This is one half of the turning bracket in a small camera head, which traps the pan servo against the other half and holds the tilt servo's horn still. Take the tilt axis at the plane where the halves meet as datum, x forward, y into this half, z up: two 2 mm screws cross the plane at x -8.3 and -37.7, z -19.4, and end at y 6.4; the pan servo's case, 22.6 x 12 mm, is centred on x -23, y 0, shaft down, with ears 32.1 mm over both ends from z -21.9 to -24.4. The tilt servo swings inside y 13.6, its horn lies from y 17 to 18.6 with a 6.8 mm hub reaching in to y 14 and an arm 14.6 mm long rearward, held by two 1.5 mm screws at x -6.6 and -10.6, z 0, the camera plate passes 6.2 mm from the axis, stall torque is 0.18 N m, two flat leads pass beside the pan servo, and 100,000 are needed yearly.

Everything this half touches can be reached along the tilt axis, so it is an ABS moulding with a straight pull that way and no slides.

The arm is 2 mm thick, from y 15 to 17, clear of the tilt servo by 1.4 mm. Its tip, drawn with a 5 mm radius at the split, comes down with the draft to 4.7 mm and passes under the camera plate. On its outside a teardrop pocket with a rim 1 mm thick and 1.6 mm high takes the horn's torque, 0.18 / 0.0126 m = 14 N at the arm's end. Two screw holes from the inside only keep the horn seated.

The pan servo's ears lie between 4.6 mm screw bosses and a 1.6 mm floor, with 0.2 mm above and below. Crush ribs with ramped mouths bite 0.04 mm and take up that play. Spigots 3.4 mm across locate the other half. Their holes are relieved, so the screws first bite in the full boss.

The arm flares out from the tray and leaves a 9 mm trough beside the servo for the leads.

CAD program (FreeCAD, mm):

```python
"""Drive yoke."""

import math
import FreeCAD as App
import Part
from FreeCAD import Vector

DRAFT = 1
SEAT_DRAFT = 0.6  # pockets for the pan servo's ears
SHUT_DRAFT = 3  # faces along which steel shuts on steel
EDGE_R, ROOT_R, LEAD_IN = 0.4, 0.5, 0.3
MARK_DEPTH = 0.08  # ejector marks
SERVO_L = 22.6
SERVO_W = 12
EAR_T = 2.5
HORN_T = 1.6
HORN_HUB_D = 6.8
HORN_HOLE_PITCH = 2
HORN_FIRST_HOLE = 4.6
HORN_TIP, HORN_TIP_R = 12.6, 2  # single arm: centre and radius of its end
HORN_PLAY = 0.1  # a side, in the pocket
SMALL_CLEAR, SMALL_BORE, SMALL_GRIP = 1.8, 3.1, 1.4  # for the 1.5 screws of the tilt horn; grip: the wall under a head
ARM_IN, ARM_OUT, ARM_TIP_R = 15, 17, 5
YOKE_FRONT, YOKE_REAR, YOKE_BOTTOM = -5, -41, -26.2
YOKE_MID = (YOKE_FRONT + YOKE_REAR) / 2
ARM_KNEE, ARM_KNEE_R, ARM_NECK_R, ARM_HEEL_Z = (-15, 3.3), 4, 1.5, -16
TRAY_HALF, TRAY_TOP, TRAY_R = 9.6, -18.3, 2
FLARE_FOOT, FLARE_TOP_Z = (12.5, -18.2), -13.6  # outside
DECK_Z, DECK_HALF, FLARE_IN_Z = -16.9, 10.7, -13.2  # inside
DECK_EDGE_Z = DECK_Z + DECK_HALF * math.tan(math.radians(SHUT_DRAFT))  # the deck rises from the split, where the tool shuts
DECK_BEVEL = (2, 0.8)  # at both ends: length and fall
WINDOW_FRONT, WINDOW_REAR, WINDOW_TOP, WINDOW_SILL = -10.3, -27.9, -3.4, -12.8
WINDOW = [(WINDOW_FRONT, WINDOW_TOP, 1), (ARM_KNEE[0], WINDOW_TOP, 1.4),
          (WINDOW_REAR, WINDOW_SILL, 1.4), (WINDOW_FRONT, WINDOW_SILL, 1)]  # x, z, corner radius
POCKET_L, POCKET_W = SERVO_L + 0.2, SERVO_W + 0.2  # at the side walls
END_WALL, END_ROOF, END_FLOOR, END_DEPTH = 1.3, -18.2, -24.6, 6.4  # the pockets for the pan servo's ears
CRUSH_PITCH, CRUSH_T, CRUSH_RAMP, CRUSH = 30, 0.8, (1, 2.5), 0.04  # ribs that lead the ears in, and bite on their faces and edges
BOSS_D, BOSS_Z, BOSS_PITCH = 4.6, -19.4, 29.4
SPIGOT_D = 3.4
SPIGOT_H = 1.2
RELIEF_D, RELIEF_DEPTH = 2.1, SPIGOT_H + 0.3  # the screw passes through the spigot, and first bites in the full boss
PILOT = 1.6
PILOT_DEPTH = 7.4
GATE_PAD = (3.4, 2.2)
LIP_T = 0.5
LIP_H = 0.7
LIP_TOP = -22
GUSSET_PITCH, GUSSET_T, GUSSET_H = 14.8, 1.3, 3
RIM_T, HUB_HOLE = 1, 7.7  # round the tilt horn, and the mouth of the hole for its hub
ARM_SCREWS = [-(HORN_FIRST_HOLE + k * HORN_HOLE_PITCH) for k in (1, 3)]
ARM_SCREW_SEAT = ARM_OUT - SMALL_GRIP
ARM_MARKS = [(-7.7, -7.2, 3.6), (-16, -0.8, 3.6), (-27.8, -9.4, 3.4)]  # x, z, diameter
HUB_MARK, HUB_MARK_D = (-4, 2.9), 1.8
WALL_MARK_PITCH = 16
WALL_MARK_D = 4.6
BOSSES = [(YOKE_MID + k * BOSS_PITCH / 2, BOSS_Z) for k in (-1, 1)]
PAN_EARS_Z = -21.9  # in the yoke: the ears lie between the screw bosses and the floor
PAST = 50  # of a section that runs right through a piece
Y = Vector(0, 1, 0)


def tan(degrees):
    return math.tan(math.radians(degrees))


def tangent(point, centre, radius, hand):
    """Where a line from the point touches the circle, on its left (1) or right (-1) hand."""
    dx, dy = point[0] - centre[0], point[1] - centre[1]
    angle = math.atan2(dy, dx) - hand * math.acos(radius / math.hypot(dx, dy))
    return centre[0] + radius * math.cos(angle), centre[1] + radius * math.sin(angle)


def outline(corners, y, inset=0.0, nose=0.0):
    """A closed wire at y through corners (x, z, radius), anticlockwise in x and z, its sides moved inward by the inset.

    With a nose, an arc through that x at z = 0 joins the last corner to the first, tangent to both sides.
    """
    points = [Vector(x, y, z) for x, z, radius in corners]
    turns = []
    for i, point in enumerate(points):
        radius = corners[i][2]
        before = (point - points[i - 1]).normalize()
        after = (points[(i + 1) % len(points)] - point).normalize()
        if nose and i == 0:
            before = after
        if nose and i == len(points) - 1:
            after = before
        bend = before.cross(after).y
        lean = (before + after).cross(Y) * (1 / (1 + before.dot(after)))
        corner = point + lean * inset
        if radius:
            hand = 1 if bend < 0 else -1  # 1: convex
            radius = radius - hand * inset
            reach = radius * abs(bend) / (1 + before.dot(after))
            centre = corner + lean * (hand * radius)
            middle = centre + (corner - centre).normalize() * radius
            turns.append((corner - before * reach, middle, corner + after * reach))
        else:
            turns.append((corner, None, corner))
    edges = []
    for i, (start, middle, end) in enumerate(turns):
        last = turns[i - 1][2]
        if nose and i == 0:
            edges.append(Part.Arc(last, Vector(nose - inset, y, 0), start).toShape())
        else:
            edges.append(Part.LineSegment(last, start).toShape())
        if middle is not None:
            edges.append(Part.Arc(start, middle, end).toShape())
    return Part.Wire(edges)


def tapered(corners, y, run, draft, nose=0.0):
    """A solid from the outline at y, narrowing along the run in y."""
    far = outline(corners, y + run, abs(run) * tan(draft), nose)
    return Part.makeLoft([outline(corners, y, 0, nose), far], True, True)


def slab(points, x, way):
    """A section in y and z, drawn at x and extruded along a vector."""
    corners = [Vector(x, y, z) for y, z in points]
    return Part.Face(Part.makePolygon(corners + corners[:1])).extrude(way)


def teardrop(y, grow=0.0):
    """The single-arm horn's outline at y, its arm toward -x."""
    hub, tip = HORN_HUB_D / 2 + grow, HORN_TIP_R + grow
    lean = (hub - tip) / HORN_TIP
    rise = math.sqrt(1 - lean ** 2)
    a, b = Vector(-hub * lean, y, -hub * rise), Vector(-hub * lean, y, hub * rise)
    c, d = Vector(-HORN_TIP - tip * lean, y, tip * rise), Vector(-HORN_TIP - tip * lean, y, -tip * rise)
    return Part.Wire([
        Part.Arc(a, Vector(hub, y, 0), b).toShape(),
        Part.LineSegment(b, c).toShape(),
        Part.Arc(c, Vector(-HORN_TIP - tip, y, 0), d).toShape(),
        Part.LineSegment(d, a).toShape(),
    ])


def end_rooms(grow=0.0):
    """The tray's inside at the split, in x and z."""
    rear, front = YOKE_REAR + END_WALL - grow, YOKE_FRONT - END_WALL + grow
    floor, roof = END_FLOOR - grow, END_ROOF + grow
    return Part.Face(outline([(rear, floor, 0.4 + grow), (front, floor, 0.4 + grow), (front, roof, 0), (rear, roof, 0)], 0))


def lip():
    """The tongue along the tray's lower corners that lines the halves up."""
    way = Vector(0, -LIP_H, 0)
    gap = POCKET_L + 1
    return end_rooms(LIP_T).extrude(way).cut([
        end_rooms().extrude(way),
        Part.makeBox(50, LIP_H, 10, Vector(YOKE_MID - 25, -LIP_H, LIP_TOP)),
        Part.makeBox(gap, LIP_H, 20, Vector(YOKE_MID - gap / 2, -LIP_H, LIP_TOP - 10)),
    ])


def servo_pocket():
    """The room for the pan servo's case in the half at -y, open above and below."""
    half, wide = POCKET_L / 2, POCKET_L / 2 + POCKET_W / 2 * tan(SHUT_DRAFT)
    points = [Vector(YOKE_MID + x, y, DECK_EDGE_Z)
              for x, y in ((-wide, 0), (-half, -POCKET_W / 2), (half, -POCKET_W / 2), (wide, 0), (-wide, 0))]
    return Part.Face(Part.makePolygon(points)).extrude(Vector(0, 0, -40))


def deck_bevels():
    """What falls away at the two ends of deck and flare, in the half at -y."""
    length, fall = DECK_BEVEL
    points = [(0, DECK_Z), (0, 0), (-ARM_IN, 0), (-ARM_IN, FLARE_IN_Z), (-DECK_HALF, DECK_EDGE_Z)]
    return [slab(points, end - out * length, Vector(out * length, 0, -fall) * 10)
            for end, out in ((YOKE_FRONT, 1), (YOKE_REAR, -1))]


def crush_ribs():
    """A U-shaped rib in each ear pocket of the half at -y, with a ramped mouth."""
    mouth, throat = CRUSH_RAMP
    top, floor, edge = BOSS_Z - BOSS_D / 2 + 0.1, END_FLOOR - 0.1, SERVO_W / 2 - CRUSH
    upper, lower = PAN_EARS_Z, PAN_EARS_Z - EAR_T
    points = [(-mouth, top), (-END_DEPTH, top), (-END_DEPTH, floor), (-mouth, floor),
              (-throat, lower), (-edge, lower + CRUSH), (-edge, upper - CRUSH), (-throat, upper)]
    return [slab(points, YOKE_MID + k * CRUSH_PITCH / 2 - CRUSH_T / 2, Vector(CRUSH_T, 0, 0)) for k in (-1, 1)]


def yoke_half():
    """What both halves share, on the -y side."""
    crown = tangent(ARM_KNEE, (0, 0), ARM_TIP_R, 1)
    side = [(*crown, 0), (*ARM_KNEE, ARM_KNEE_R), (YOKE_REAR, ARM_HEEL_Z, 0), (YOKE_REAR, YOKE_BOTTOM, TRAY_R),
            (YOKE_FRONT, YOKE_BOTTOM, TRAY_R), (YOKE_FRONT, -ARM_TIP_R, ARM_NECK_R), (0, -ARM_TIP_R, 0)]
    half = tapered(side, 0, -(ARM_OUT + 1), DRAFT, ARM_TIP_R)

    # Section through tray, deck, flare and arm
    section = slab([(0, -30), (0, DECK_Z), (-DECK_HALF, DECK_EDGE_Z), (-ARM_IN, FLARE_IN_Z), (-ARM_IN, 10), (-ARM_OUT, 10),
                    (-ARM_OUT, FLARE_TOP_Z), (-FLARE_FOOT[0], FLARE_FOOT[1]), (-TRAY_HALF, TRAY_TOP), (-TRAY_HALF, -30)],
                   -PAST, Vector(2 * PAST, 0, 0))
    section = section.makeFillet(ROOT_R, [e for e in section.Edges
                                          if abs(e.CenterOfMass.y + FLARE_FOOT[0]) < 0.01
                                          and abs(e.CenterOfMass.z - FLARE_FOOT[1]) < 0.01])
    half = half.common(section)
    half = half.cut(tapered(WINDOW, -ARM_OUT, ARM_OUT - ARM_IN, DRAFT)).removeSplitter()
    half = half.makeFillet(0.6, [e for e in half.Edges
                                 if abs(e.CenterOfMass.y + TRAY_HALF) < 0.01 and e.CenterOfMass.z < TRAY_TOP - 0.5])
    half = half.makeFillet(EDGE_R, [e for e in half.Edges
                                    if abs(e.CenterOfMass.y + ARM_OUT) < 0.01 and e.CenterOfMass.z > FLARE_TOP_Z + 0.1])
    half = half.cut(deck_bevels())

    # Two gussets under the flare
    gusset = [(-TRAY_HALF, TRAY_TOP - GUSSET_H), (-TRAY_HALF, TRAY_TOP + 0.2), (0.3 - FLARE_FOOT[0], TRAY_TOP + 0.2)]
    half = half.fuse([slab(gusset, YOKE_MID + k * GUSSET_PITCH / 2 - GUSSET_T / 2, Vector(GUSSET_T, 0, 0))
                      for k in (-1, 1)]).removeSplitter()

    # Rooms for the pan servo and its ears, round the two screw bosses
    rear, front = YOKE_REAR + END_WALL, YOKE_FRONT - END_WALL
    boss_rear, boss_front = BOSSES[0][0] + BOSS_D / 2, BOSSES[1][0] - BOSS_D / 2
    boss_under = BOSS_Z - BOSS_D / 2
    rooms = [(rear, END_FLOOR, 0.4), (front, END_FLOOR, 0.4), (front, boss_under, 0), (boss_front, boss_under, BOSS_D / 2),
             (boss_front, END_ROOF, 0), (boss_rear, END_ROOF, 0), (boss_rear, boss_under, BOSS_D / 2), (rear, boss_under, 0)]
    half = half.cut(tapered(rooms, 0, -END_DEPTH, SEAT_DRAFT))
    # the side wall stands further in between the ears
    half = half.fuse(Part.makeBox(POCKET_L, END_DEPTH, END_ROOF - END_FLOOR + 1,
                                  Vector(YOKE_MID - POCKET_L / 2, -END_DEPTH, END_FLOOR - 0.5))).removeSplitter()
    half = half.cut(servo_pocket())
    half = half.fuse(crush_ribs()).removeSplitter()

    # Flat for trimming the gate, and the ejector marks
    half = half.fuse(Part.makeBox(*GATE_PAD, 0.5, Vector(YOKE_MID - GATE_PAD[0] / 2, -POCKET_W / 2 - GATE_PAD[1], YOKE_BOTTOM)))
    half = half.removeSplitter()
    marks = [Part.makeCylinder(d / 2, MARK_DEPTH, Vector(x, -ARM_IN, z), -Y) for x, z, d in ARM_MARKS]
    marks += [Part.makeCylinder(WALL_MARK_D / 2, MARK_DEPTH,
                                Vector(YOKE_MID + k * WALL_MARK_PITCH / 2, -POCKET_W / 2, (DECK_Z + YOKE_BOTTOM) / 2), -Y)
              for k in (-1, 1)]
    return half.cut(marks)


yoke = yoke_half().mirror(Vector(0, 0, 0), Y)

# Rim round the tilt horn, the hole for its hub, and two screw holes from the inside
rim_top = ARM_OUT + HORN_T
yoke = yoke.fuse(Part.Face(teardrop(ARM_OUT, HORN_PLAY + RIM_T)).extrude(Vector(0, HORN_T, 0))).removeSplitter()
yoke = yoke.makeFillet(0.3, [e for e in yoke.Edges if e.CenterOfMass.y > rim_top - 0.01])
yoke = yoke.cut(Part.makeLoft([teardrop(rim_top, HORN_PLAY + HORN_T * tan(DRAFT)), teardrop(ARM_OUT, HORN_PLAY)], True, True))
rim = max(yoke.Faces, key=lambda f: f.CenterOfMass.y)
yoke = yoke.makeChamfer(LEAD_IN, min(rim.Wires, key=lambda w: w.Length).Edges)
bore, depth = HORN_HUB_D / 2 + HORN_PLAY, ARM_OUT - ARM_IN
yoke = yoke.cut(Part.makeCone(HUB_HOLE / 2, bore, depth, Vector(0, ARM_IN, 0), Y))
for x in ARM_SCREWS:
    yoke = yoke.cut(Part.makeCylinder(SMALL_CLEAR / 2, depth, Vector(x, ARM_IN, 0), Y))
    yoke = yoke.cut(Part.makeCylinder(SMALL_BORE / 2, ARM_SCREW_SEAT - ARM_IN, Vector(x, ARM_IN, 0), Y))
yoke = yoke.cut(Part.makeCylinder(HUB_MARK_D / 2, MARK_DEPTH, Vector(HUB_MARK[0], ARM_IN, HUB_MARK[1]), Y))

# Spigots with the relieved pilot holes, and the lip
yoke = yoke.fuse([Part.makeCylinder(SPIGOT_D / 2, SPIGOT_H, Vector(x, 0, z), -Y) for x, z in BOSSES]).removeSplitter()
yoke = yoke.makeChamfer(LEAD_IN, [e for e in yoke.Edges if e.CenterOfMass.y < 0.01 - SPIGOT_H])
for x, z in BOSSES:
    mouth = Vector(x, -SPIGOT_H, z)
    yoke = yoke.cut(Part.makeCone(PILOT / 2 + 0.03, PILOT / 2 - 0.06, SPIGOT_H + PILOT_DEPTH, mouth, Y))
    yoke = yoke.cut(Part.makeCylinder(RELIEF_D / 2, RELIEF_DEPTH, mouth, Y))
yoke = yoke.fuse(lip()).removeSplitter()

result = yoke
Part.show(result)
```
